A sample tray's arm turns on this upright shaft, and the arm's cables run through it; their plugs need an 11 mm passage. Measured down from the upper bearing's top face, two ball bearings of 15 mm bore and 7 mm width begin at 0 and 39.5 mm, a wave washer and shim under the lower one must be held up at 47.9 mm, and a pulley of 15 mm bore has M3 set screws at 56 mm and its belt line at 64 mm; above that face, the aluminium turret has a 15 mm H6 hole 12.5 mm long. The shaft is lowered through the bearings with the turret already on it, a push on the arm bends it with 7.5 N m, the belt turns it with 0.7 N m, the air is damp, and 3,000 are wanted each year.

Cables inside and 15 mm bearings outside leave a tube with a wall of 2 mm. At the upper bearing the push gives 7,500 N mm / 235 mm³ = 32 MPa, far below the yield of stainless steel 303, which also turns well and resists damp air.

The journal is 14.99 mm all the way down, so it slips through both bearings. Only the top 12.5 mm is larger, at 15.035 mm, to press into the turret's hole. Journal and seat are turned in one chucking, so that the turret runs true.

A groove of 14.3 mm diameter and 1.1 mm width takes a standard 15 mm circlip, which holds up the shim and wave washer. A second groove of that diameter, 3.3 mm wide, lies under the pulley's set screws: the burrs they raise stay below the journal's surface, and the shaft can still be drawn out through the bearings. Both ends of the bore are chamfered where the cables pass.

The model, in CadQuery:

```python
"""Spindle, upright along z; the upper bearing's top face lies at z = 81.5 (HUB_Z)."""

import cadquery as cq

DISC_Z = 36.5
TOWER_TOP = 80
BEARING_BORE = 15
BEARING_FLANGE = 1.5
PLATFORM_Z = (94, 98)
HUB_Z = TOWER_TOP + BEARING_FLANGE
SPINDLE_Z, SPINDLE_BORE, JOURNAL, PRESS, GROOVE_D, GROOVE_W, WAVE_H, SHIM = (13, PLATFORM_Z[0]), 11, 14.99, 0.035, 14.3, 1.1, 0.9, 0.5  # the bore passes a four-way PH plug
CLIP_Z = DISC_Z - BEARING_FLANGE - WAVE_H - SHIM - 1
BELT_Z = 17.5
SET_SCREW_Z, SET_GROOVE_W = 8, 3.3  # above the belt


def spun(points):
    """An outline in r, z turned about z."""
    return cq.Workplane("XZ").polyline(points).close().revolve(360, (0, 0), (0, 1))


def spindle_grooves():
    """For the circlip, and for the pulley's set screws, whose burrs then stay clear of the bearings"""
    return [(CLIP_Z, GROOVE_W), (BELT_Z + SET_SCREW_Z - SET_GROOVE_W / 2, SET_GROOVE_W)]


def make_sleeve(bore, d, length):
    return cq.Workplane("XY").circle(d / 2).circle(bore / 2).extrude(length)


r, bore, (low, top) = JOURNAL / 2, SPINDLE_BORE / 2, SPINDLE_Z
seat = (BEARING_BORE + PRESS) / 2
spindle = spun([
    (bore, low + 0.5), (bore + 0.5, low), (r - 0.5, low), (r, low + 0.5),
    (r, HUB_Z), (seat, HUB_Z), (seat, top - 1), (seat - 0.4, top),
    (bore + 0.5, top), (bore, top - 0.5),
])
for z, width in spindle_grooves():
    spindle = spindle.cut(make_sleeve(GROOVE_D, BEARING_BORE, width).translate((0, 0, z)))

result = spindle
```
